A small brushless motor needs the gear that starts its reduction. The motor turns at up to 9,700 rpm in both directions and gives 0.088 N m at stall.

Heights are from the motor's mounting face. The shaft is 2 mm in diameter and ends at 5.3 mm. From 2.8 mm up it has a flat, 0.75 mm from the axis. The driven wheel's axis is parallel, 12.75 mm away. That wheel has 72 teeth of module 0.3, pressure angle 20 degrees and profile shift -0.4; it is hardened steel and occupies 3.1 to 5.1 mm, with 0.1 mm of float either way. The gear turns in a 5.2 mm hole that opens toward the wheel.

It runs in grease inside a sealed case. We build 1,000 servos a year, each with one such gear.

Centre distance and wheel leave 13 teeth: 2 x 12.75 / 0.3 - 72. A shift of +0.4 matches the wheel's and keeps so few teeth free of undercut. The tips then measure 4.74 mm, which clears the 5.2 mm hole by 0.23 mm all round.

The gear is 2.5 mm long, from the foot of the flat to the shaft's end. It overlaps the wheel by at least 0.1 mm on each side, even when the wheel floats.

The bore is D-shaped, with 0.02 mm of play for retaining compound. The flat carries the torque; the compound only holds the gear in place. Between bore and tooth root 0.69 mm of steel remains, about one tooth height.

Stall puts 0.088 N m / 1.95 mm = 45 N on a tooth. I turn the blank from 16MnCr5 bar, broach the bore, hob the teeth and case-harden them to run against a hard wheel.

The model, in OpenSCAD:

```openscad
/*
Motor pinion, drawn from z = 0 at its lower end, which sits 2.8 mm above the motor's mounting face.

The Z_ constants are heights in the servo's case, from a zero 31.6 mm below that face (Z_DECK).
*/

$fn = 96;

SLIP = 0.02; // play of located and bonded fits
PRESSURE_ANGLE = 20;
BACKLASH = 0.02; // the backlash comes off each gear's tooth thickness
PINION = [0.3, 13, 0.4]; // module, teeth, profile shift
PINION_L = 2.5;
MOTOR_SHAFT = 2;
SHAFT_FLAT = 0.75;

FLANK_STEPS = 6; // facets between two points of a flank
ARC_STEPS = 4; // facets of each tip and root arc
eps = 0.01;

function polar(r, angle) = r * [cos(angle), sin(angle)];

function tip_d(gear) = gear[0] * (gear[1] + 2 + 2 * gear[2]);

function root_d(gear) = gear[0] * (gear[1] - 2.5 + 2 * gear[2]);

// Half the angle that an involute tooth fills at radius r.
function half_tooth(gear, r, a = PRESSURE_ANGLE) =
    let (
        m = gear[0], teeth = gear[1], shift = gear[2],
        at_r = acos(min(1, m * teeth / 2 * cos(a) / r)),
        thick = m * (PI / 2 + 2 * shift * tan(a)) - BACKLASH
    )
    (thick / (m * teeth) + tan(a) - tan(at_r)) * 180 / PI - a + at_r;

// Length of the polyline p up to its point n.
function chord_length(p, n) =
    n == 0 ? 0 : chord_length(p, n - 1) + norm(p[n] - p[n - 1]);

function slope(p, t, i, j) = (p[j] - p[i]) / (t[j] - t[i]);

// Tangent at point a of the cubic through points a, b, c and d.
function end_tangent(p, t, a, b, c, d) =
    let (
        ab = slope(p, t, a, b),
        bc = slope(p, t, b, c),
        cd = slope(p, t, c, d),
        abc = (bc - ab) / (t[c] - t[a]),
        bcd = (cd - bc) / (t[d] - t[b]),
        abcd = (bcd - abc) / (t[d] - t[a])
    )
    ab + abc * (t[a] - t[b]) + abcd * (t[a] - t[b]) * (t[a] - t[c]);

// Relaxes the inner tangents until the curvature is continuous.
function relax(p, t, v, rounds = 40) =
    rounds == 0 ? v :
    relax(p, t, [
        for (i = [0 : len(p) - 1])
            i == 0 || i == len(p) - 1 ? v[i] :
            let (before = t[i] - t[i - 1], after = t[i + 1] - t[i])
            (3 * (after * slope(p, t, i - 1, i) + before * slope(p, t, i, i + 1))
                - after * v[i - 1] - before * v[i + 1]) / (2 * (before + after))
    ], rounds - 1);

// Smooth cubic curve through the points p.
function spline(p) =
    let (
        n = len(p) - 1,
        t = [for (i = [0 : n]) chord_length(p, i)],
        start = [
            for (i = [0 : n])
                i == 0 ? end_tangent(p, t, 0, 1, 2, 3) :
                i == n ? end_tangent(p, t, n, n - 1, n - 2, n - 3) :
                slope(p, t, i - 1, i + 1)
        ],
        v = relax(p, t, start)
    )
    [
        for (i = [0 : n - 1], k = [0 : FLANK_STEPS - 1])
            let (u = k / FLANK_STEPS, w = 1 - u, h = t[i + 1] - t[i])
            p[i] * (1 + 2 * u) * w * w + p[i + 1] * u * u * (3 - 2 * u)
                + h * (v[i] * u * w * w - v[i + 1] * u * u * w),
        p[n]
    ];

// Points between the ends of an arc around the origin.
function arc_between(r, from, to) =
    [for (k = [1 : ARC_STEPS - 1]) polar(r, from + (to - from) * k / ARC_STEPS)];

// A spur gear's outline, one tooth on +x.
module toothed(gear) {
    teeth = gear[1];
    step = 360 / teeth;
    root = root_d(gear) / 2;
    tip = tip_d(gear) / 2;
    radii = [for (k = [0.1, 0.25, 0.45, 0.7, 1]) root + (tip - root) * k];
    root_half = (half_tooth(gear, radii[0]) + 180 / teeth) / 2; // root fillet
    tip_half = half_tooth(gear, tip);
    falling = spline([
        polar(root, root_half),
        for (r = radii) polar(r, half_tooth(gear, r))
    ]);
    last = len(falling) - 1;
    tooth = [
        for (q = falling) [q[0], -q[1]],
        each arc_between(tip, -tip_half, tip_half),
        for (i = [last : -1 : 0]) falling[i],
        each arc_between(root, root_half, step - root_half)
    ];
    polygon([
        for (k = [0 : teeth - 1], q = tooth)
            let (c = cos(k * step), s = sin(k * step))
            [c * q[0] - s * q[1], s * q[0] + c * q[1]]
    ]);
}

module flatted_bore() {
    r = (MOTOR_SHAFT + SLIP) / 2;
    intersection() {
        circle(r);
        translate([-2 * r, -2 * r])
            square([2 * r + SHAFT_FLAT + SLIP / 2, 4 * r]);
    }
}

difference() {
    linear_extrude(PINION_L) toothed(PINION);
    translate([0, 0, -eps])
        linear_extrude(PINION_L + 2 * eps) flatted_bore();
}
```
